Upper body of a round robot vacuum. Datum: centre on the floor, front −y.

- Base rim at z 24: radius 139.5 ahead of y 7, 145 behind. Six 2.9 mm screws rise through towers ending at z 54, at (±67, −98.3), (±133.2, 32.3), (±57, 120.2).
- Dust bin, lifted out upward: x ±67.5, but only ±42.5 ahead of y −28; y −54.5 to 58.4, underside z 26.2; hooks stand 3 mm out at its sides. Air mouths with 53.2 x 17.9 mm gaskets at y −44.9 and 48.3.
- Lid: radius 92 about y 8, squared out to x ±73 at the hinge, where its front edge lies at y −65.65; top z 75, underside z 67.5; 4 mm hinge pins at y −62, z 71.35, out to x ±78. It stops at 105 degrees, when two levers ahead of the hinge, 14.2 mm long and 62.5 to 72.5 mm to each side, point down.
- A 1.5 mm trim, 255 mm across, finishes the top at z 75.
- A foot presses with 200 N. Wheel hoods at z 56.1 can bear it at (±92.9, 7.3) and (±107.7, −44.4).
- Sensors and a bumper's fingers pass the front wall; air leaves at the rear. A switch panel, 31 mm wide and 22 mm high, fills the right wall from z 24 up, 27 degrees from +x toward the rear.
- In the top: a 24 mm button with a 27 mm flange at (0, −98), a 7 mm light guide at (30, −109), a buzzer's 3 mm hole at (−32, −114) and a 10 x 2 mm lid magnet at (0, 73).
- To be kept on their pins: the main board, top z 59.1, at (±36, −65), and four microswitches 5.8 mm thick, standing at z 24 at (±62, −113) and at z 56.1 at (±89.9, −22.1).

60,000 a year.

One ABS moulding makes the wall, the lid's recess and the bin's well, so the bin drops into a tub that keeps most spilt dirt from the inside. The outer wall and the top are 2.6 mm, and the wall leans inward by 1 degree; the recess and the well are 2.2 to 2.3 mm.

The mould should need no slide. So every opening in the side wall, for sensors, fingers, the switch panel and 13 exhaust slots, is a notch from the lower edge. The hinge pins drop into slots open at the top, which the trim then closes. As drawn, two pegs miss this aim: those over the switches at (±89.9, −22.1) start at z 66.5 and stand half outside the lid's recess, so they trap the core in the 4.4 mm between them and the top. They must start at z 72.5, in the top itself.

The well leaves 0.5 mm at the bin's front and back and 3.9 mm at its sides, for the hooks. Its floor has windows for the gaskets. The lid lies on a deck at z 67.5, with 0.5 mm round its edge but 1.9 mm ahead of the hinge edge, where the open lid leans forward, and its levers meet two ribbed buttresses under the deck.

Four props reach down to 0.1 mm above the hoods. Under a foot the shell bends that far and then bears on them. Six posts, with cored holes, stand on the base's towers.

CAD program (build123d, mm):

```python
"""Top shell."""

import functools
import math
from build123d import *

DRAFT = 1
FINE = 0.6  # draft of ribs, bosses and deep walls
SMALL, LARGE = 2.2, 2.9  # thread-forming screws
PILOT = {SMALL: 1.75, LARGE: 2.3}
HEIGHT = 75
BODY_R, FRONT_R, STEP_Y = 145, 139.5, 7  # the wall steps in behind the bumper
SEAM = 24  # the top shell stands on the base
POSTS = [(67, -98.3), (133.2, 32.3), (57, 120.2)]  # body screws, on each side
POST_FOOT = 54
CLIFFS = [(-90, 135.2), (-16, 137.3), (196, 137.3)]
LOOKOUTS, LOOKOUT_Z = [(-74, 135.5), (-106, 135.5)], 52  # obstacle sensors
SENSOR_BOARD = (30, 8, 1.2)
RECEIVER_AT, GUIDE_D, GUIDE_Z, GUIDE_DISH = (30, -109), 7, (63.8, 68.8, 71), 10  # all-round light guide: its foot, flange and seat
WHEEL_R = 32.5
DROP = 32  # degrees that an arm falls when the robot is lifted
CASE_X = 93.5
PINION_TEETH = 12
WHEEL_MODULE, WHEEL_TEETH = 0.6, 34  # four stages, 64.4 to 1
TRAIN_ANGLES = (144, 180, 180, 246)  # from the axle to the motor
HORN = (-50, 61)
HORN_R = 3.5
HOOD_ROOF = 56.1
BUMP_SWITCH = (62, -113, SEAM)
SWITCH_T = 5.8
SWITCH_TIP = 5.1
SWITCH_PRESSED = 6.1
SHELL_WALL, TRIM_R, TRIM_T, SHOULDER_Z, CROWN_Z = 2.6, 127.5, 1.5, 71.6, 74.7
LID_Y = 8
LID_R = 92
LID_OPEN = 105
DECK_Z = 67.5
LID_GAP = 0.5  # in shell and trim: near the hinge the lid's sides swing into it
HINGE_Y, HINGE_Z, HINGE_X, HINGE_PIN, PIN_OUT = -62, 71.35, 73, (4, 14), 5
TAIL_X = (62.5, 72.5)
TAIL_L = 14.2
TAIL_R = 1.8
MAGNET, MAGNET_Y = (10, 2), 73
SCOOP, SCOOP_Y, SCOOP_Z = (34, 28, 8), 106, 62.5  # room for a finger under the lid's edge
BUTTON_Y, BUTTON_D, FLANGE_D, FLANGE_Z, BUZZER_AT = -98, 24, 27, (71.9, 73.1), (-32, -114)
PANEL_ANGLE = 27
BEZEL = (22, 31)
VENTS, VENT_PITCH, VENT_TOP = 13, 2.6, 40
MOUTH = (48, 12.7)
INLET_MOUTH_Y = -44.9
OUTLET_MOUTH_Y = 48.3
GASKET_LAND = 2.6
BIN_X = 67.5
BIN_NOSE = 42.5
BIN_Y = (-54.5, -28, 58.4)
BIN_Z = (26.2, 65.3)
BOARD_Z = 57.5
BOARD_T = 1.6
BOARD_PEGS = [(36, -65), (-36, -65)]
SIDES = (1, -1)  # right and left


def polar(r, angle, x=0, y=0):
    return x + r * math.cos(math.radians(angle)), y + r * math.sin(math.radians(angle))


def swung(point, angle):
    """A point of the arm, turned about the pivot."""
    y, z = point[0] - PIVOT[0], point[1] - PIVOT[1]
    return polar(math.hypot(y, z), math.degrees(math.atan2(z, y)) + angle, *PIVOT)


WHEEL_STAGE = WHEEL_MODULE * (PINION_TEETH + WHEEL_TEETH) / 2
CENTRES = [(0, WHEEL_R)]
for link in TRAIN_ANGLES:
    CENTRES.append(polar(WHEEL_STAGE, link, *CENTRES[-1]))
PIVOT = CENTRES[-1]
TOP_EAR = polar(14.5, 60, *CENTRES[0])  # meets the hood
LIFT_SWITCH = (CASE_X + 1.5 - SWITCH_TIP, swung(HORN, -DROP)[0] + HORN_R + SWITCH_PRESSED, HOOD_ROOF)
NOSE_R = HEIGHT - HINGE_Z  # the lid's hinge edge
TAIL_TIP = polar(-TAIL_L, LID_OPEN, HINGE_Y, HINGE_Z)  # (y, z) with the lid open


def outline(*corners):
    """A sketch through corners (x, y), or (x, y, radius)."""
    with BuildSketch() as sketch:
        Polygon(*[corner[:2] for corner in corners], align=None)
        for x, y, r in (corner for corner in corners if len(corner) == 3):
            fillet(sketch.vertices().sort_by_distance((x, y, 0))[0], r)
    return sketch.face()


def mirrored(*corners):
    """A sketch that is symmetric about x = 0, from the corners of its right half."""
    return outline(*corners, *[(-corner[0], *corner[1:]) for corner in reversed(corners)])


def oblong(x0, x1, y0, y1, r=0):
    with BuildSketch() as sketch:
        with Locations(((x0 + x1) / 2, (y0 + y1) / 2)):
            RectangleRounded(x1 - x0, y1 - y0, r) if r else Rectangle(x1 - x0, y1 - y0)
    return sketch.face()


def centred(w, h, r=0, x=0, y=0):
    return oblong(x - w / 2, x + w / 2, y - h / 2, y + h / 2, r)


def prism(sketch, z0, z1, taper=0):
    """The sketch extruded from z0 to z1, up or down, and narrowing by the draft angle."""
    with BuildPart() as feature:
        extrude(sketch, amount=abs(z1 - z0), dir=(0, 0, 1))
    body = feature.solid()
    if taper:
        body = body.draft([face for face in body.faces() if abs(face.normal_at().Z) < 0.5], Plane.XY, taper)
    return Pos(0, 0, z0) * (body if z1 > z0 else body.mirror(Plane.XY))


def peg(at, d, z0, z1, draft=0):
    """A round boss or hole of diameter d at z0."""
    plane, high = Plane((*at, z0), x_dir=(0, 1, 0), z_dir=(0, 0, z1 - z0)), abs(z1 - z0)
    return Solid.make_cone(d / 2, d / 2 - high * math.tan(math.radians(draft)), high, plane) if draft else Solid.make_cylinder(d / 2, high, plane)


def pilot(at, screw, z0, z1):
    """A cored hole for a thread-forming screw, with its mouth at z0."""
    return peg(at, PILOT[screw], z0, z1, FINE)


def brick(x0, x1, y0, y1, z0, z1):
    return Solid.make_box(x1 - x0, y1 - y0, z1 - z0, Plane((x0, y0, z0)))


def turned(*corners):
    """A profile in (r, z) revolved about z."""
    with BuildPart() as feature:
        revolve(Plane.YZ * outline(*corners), Axis.Z)
    return feature.solid()


def pair(*bodies):
    """Features of the right side, with their twins on the left."""
    return [*bodies, *[body.mirror(Plane.YZ) for body in bodies]]


def cut(*bodies):
    add(list(bodies), mode=Mode.SUBTRACT)


def trim_to(body):
    add(body, mode=Mode.INTERSECT)


def on_rim(angle, r, z=0):
    """A place on the rim: its x runs along the rim and its y points outward."""
    return Location((*polar(r, angle), z), (0, 0, angle - 90))


@functools.cache
def shell_form(inset):
    lean = lambda r, z: r - inset - (z - SEAM) * math.tan(math.radians(DRAFT))
    low, top, crown, shoulder = SEAM - inset, HEIGHT - TRIM_T - inset, CROWN_Z - inset, SHOULDER_Z - inset
    with BuildPart() as form:
        add(turned((0, low), (lean(BODY_R, low), low), (lean(BODY_R, crown), crown, 8 - inset), (TRIM_R + 0.5 + inset, crown), (TRIM_R + 0.3 + inset, top), (0, top)))
        trim_to(prism(oblong(-200, 200, STEP_Y + inset, 200), SEAM - 5, 90, FINE))
        add(turned((0, low), (lean(FRONT_R, low), low), (lean(FRONT_R, shoulder), shoulder, 4 - inset), (TRIM_R + 0.2 - inset, shoulder), (TRIM_R - inset, top), (0, top)))
    return form.part


@functools.cache
def lid_plan(grow, front):
    with BuildSketch() as plan:
        with Locations((0, LID_Y)):
            Circle(LID_R + grow)
        add(oblong(-100, 100, front, 120), mode=Mode.INTERSECT)
        add(oblong(-HINGE_X - grow, HINGE_X + grow, front, 0))
    return plan.face()


LID_FRONT = HINGE_Y - NOSE_R * math.tan(math.radians(LID_OPEN / 2)) - 0.6  # the open lid clears the trim here
STOP_Y = TAIL_TIP[0] + TAIL_R - (DECK_Z - 1 - TAIL_TIP[1]) * math.tan(math.radians(FINE))  # the root of the buttresses that its tails meet


def bin_plan(grow, wider=0):
    front, shoulder, back = BIN_Y
    x, nose = BIN_X + grow + wider, BIN_NOSE + grow
    return mirrored((nose, front - grow, 5 + grow), (nose, shoulder - grow, 5 - grow), (x, shoulder - grow, 6 + grow), (x, back + grow, 6 + grow))


def shell_notches():
    """Openings in the lower edge of the wall: for the sensors, the bumper's fingers, the switch panel and the exhaust."""
    notch = lambda x0, x1, y0, y1, top: prism(oblong(x0, x1, y0, y1), SEAM - 1, top, FINE)
    return [notch(-58, 58, -145, -112, LOOKOUT_Z + 4.3), notch(-91, 91, -145, -100, 32),
            on_rim(PANEL_ANGLE, BODY_R) * notch(-BEZEL[1] / 2 - 0.35, BEZEL[1] / 2 + 0.35, -7, 3, SEAM + BEZEL[0] + 0.15),
            *[on_rim(*at) * notch(-17.2, 17.2, -5, 8, 44) for at in CLIFFS[1:]],
            *[on_rim(90 + (k - VENTS // 2) * VENT_PITCH, BODY_R) * notch(-1.8, 1.8, -5, 3, VENT_TOP) for k in range(VENTS)]]


def scoop(grow):
    """The finger's hollow behind the lid."""
    wide, long, r = SCOOP
    with BuildPart() as hollow:
        add(prism(centred(wide + 2 * grow, long + 2 * grow, r + grow, 0, SCOOP_Y), HEIGHT - TRIM_T + 0.01 - grow / 2, SCOOP_Z - grow, DRAFT))
        fillet(hollow.faces().sort_by(Axis.Z)[0].edges(), 4 + grow)
    return hollow.part


def tail_slot():
    return prism(oblong(TAIL_X[0] - 0.6, TAIL_X[1] + 0.7, HINGE_Y - TAIL_L - TAIL_R - 0.7, STOP_Y + 0.4), HEIGHT, DECK_Z - 2.4, FINE)


def lid_stop():
    """A buttress under the deck, braced by two ribs against the bin well."""
    (x0, x1), low = TAIL_X, TAIL_TIP[1] - 2
    return [prism(oblong(x0 - 1, x1 + 1, STOP_Y, STOP_Y + 3), DECK_Z - 1, low, FINE),
            *[prism(oblong(x - 1, x + 1, STOP_Y + 1, BIN_Y[1] + 1), DECK_Z - 1, low, FINE) for x in (x0 + 1.5, x1 - 1.5)]]


top = HEIGHT - TRIM_T
pin_r = HINGE_PIN[0] / 2
pin_slot = lambda grow, z0, z1: brick(HINGE_X - 1, HINGE_X + PIN_OUT + 0.4 + grow, HINGE_Y - pin_r - 0.12 - grow, HINGE_Y + pin_r + 0.12 + grow, z0, z1)
with BuildPart() as shell:
    add(shell_form(0))
    cut(shell_form(SHELL_WALL))
    # Lid recess and bin well
    add([prism(lid_plan(2.7, LID_FRONT - 2.5), top - 1, DECK_Z - 2.2, DRAFT), prism(bin_plan(2.8, 3.4), DECK_Z - 1, SEAM, FINE), *pair(pin_slot(2.2, DECK_Z - 0.5, top - 1))])
    add([*pair(*lid_stop()), scoop(2.2), Pos(*RECEIVER_AT) * turned((0, GUIDE_Z[1]), (GUIDE_D / 2 + 2.5, GUIDE_Z[1]), (GUIDE_DISH + 2.5, top - 2), (0, top - 2))])
    add([peg((0, MAGNET_Y), MAGNET[0] + 3.4, DECK_Z - 1, DECK_Z - MAGNET[1] - 1.5), peg((0, BUTTON_Y), FLANGE_D + 4, top - 1, top - 4.5)])
    # Screw posts and ribs
    for side in SIDES:
        add([peg((side * x, y), 6.4, (CROWN_Z if y > 0 else top) - 1.5, POST_FOOT, FINE) for x, y in POSTS])
    add([on_rim(angle, r) * prism(oblong(-0.9, 0.9, -4, 2), SHOULDER_Z - 1, LOOKOUT_Z + SENSOR_BOARD[1] / 2 + 0.1, FINE) for angle, r in LOOKOUTS])
    add([on_rim(angle, 0) * prism(oblong(-0.75, 0.75, LID_R + 2 + LID_Y * math.sin(math.radians(angle)), BODY_R - 2), top - 1, 64, FINE) & shell_form(1) for angle in (35, 50, 73, 107, 130, 145, 160)])
    cut(prism(lid_plan(LID_GAP, LID_FRONT - 0.2), top + 0.01, DECK_Z, DRAFT), prism(bin_plan(0.5, 3.4), DECK_Z + 0.1, BIN_Z[0], FINE), *pair(pin_slot(0, HINGE_Z - pin_r - 0.1, top + 1), tail_slot()))
    cut(peg((0, MAGNET_Y), MAGNET[0] + 0.2, DECK_Z - MAGNET[1], DECK_Z + 1), peg((0, BUTTON_Y), BUTTON_D, 60, 80), peg((0, BUTTON_Y), FLANGE_D + 0.8, FLANGE_Z[0] - 1.1, 80))
    cut(*[prism(centred(MOUTH[0] + 2 * GASKET_LAND + 0.4, MOUTH[1] + 2 * GASKET_LAND + 0.4, 4, 0, y), SEAM - 1, BIN_Z[0]) for y in (INLET_MOUTH_Y, OUTLET_MOUTH_Y)])
    cut(peg(BUZZER_AT, 3, 60, 80), *shell_notches(), scoop(0), *pair(*[pilot(at, LARGE, POST_FOOT, POST_FOOT + 16) for at in POSTS]))
    cut(Pos(*RECEIVER_AT) * turned((0, 60), (GUIDE_D / 2 + 0.05, 60), (GUIDE_D / 2 + 0.05, GUIDE_Z[2]), (GUIDE_D / 2 + 1, GUIDE_Z[2]), (GUIDE_DISH, top), (GUIDE_DISH, HEIGHT), (0, HEIGHT)))
    # A foot on the top bears through these on each wheel's stop and outer bearing, and not on the hood's screws
    add(pair(prism(centred(2.2, 10, 0, CASE_X - 0.6, TOP_EAR[0]), DECK_Z - 1, HOOD_ROOF + 0.1, FINE), prism(centred(2.2, 10, 0, 107.7, PIVOT[0]), top - 1, HOOD_ROOF + 0.1, FINE)))
    # These keep the main board and the four microswitches on their pins
    add([peg(at, 4, DECK_Z - 1, BOARD_Z + BOARD_T + 0.1, FINE) for at in BOARD_PEGS])
    (lift_x, lift_y, lift_z), bump_z = LIFT_SWITCH, BUMP_SWITCH[2]
    add(pair(peg((lift_x, lift_y), 3, DECK_Z - 1, lift_z + SWITCH_T + 0.1), on_rim(-60, 0) * prism(oblong(-1.1, 1.1, 129.5, FRONT_R - 1.6), SHOULDER_Z - 1.5, bump_z + SWITCH_T + 0.1, FINE)))

result = shell.part
```
